- Sliding bearing of a tether guide on its rod, one at each end of the guide's block.
- Rod: stainless, 10 mm, fixed.
- Block: plastic, 45 mm wide along the rod. It is slit beside the rod and can clamp what lies in its bore. That bore may be up to 18 mm.
- In the middle of the block, a follower 18 mm across stands against the rod. The bearings must leave it free.
- Load across the rod: 43 N on the pair, from a tether pull of 68 N.
- Speed: 19 mm/s, to and fro.
- Seawater with some sand.
- Four a year, replaceable without a new block.

The load is light and the water dirty, so a plain acetal sleeve will do, turned and reamed from rod.

- The follower leaves (45 − 18) / 2 = 13.5 mm at each end of the block. A length of 13 mm uses that and keeps 0.5 mm free.
- Each sleeve takes about 22 N on 10 × 13 mm, or 0.17 MPa, so wear is slow.
- The bore is 10.1 mm. That play of 0.1 mm lets water through.
- The outside is 14 mm. A wall of about 2 mm is stiff enough to handle and ream, yet keeps the block's bore small.
- There is no flange or groove. The slit block clamps the plain outside, and a worn sleeve slides out when the clamp is loosened.
- The outer edges have 0.4 mm chamfers, so that it enters the block easily.

CAD program (OpenSCAD, mm):

```openscad
// Guide bush.

$fn = 96;

GUIDE_D = 10;
GUIDE_BUSH_D = 14;
GUIDE_BUSH_L = 13;

// A plain ring, its outer edges chamfered.
module sleeve(bore, outside, length, edge = 0) {
    rotate_extrude()
        polygon([
            [bore / 2, 0],
            [outside / 2 - edge, 0],
            [outside / 2, edge],
            [outside / 2, length - edge],
            [outside / 2 - edge, length],
            [bore / 2, length]
        ]);
}

sleeve(GUIDE_D + 0.1, GUIDE_BUSH_D, GUIDE_BUSH_L, edge = 0.4);
```
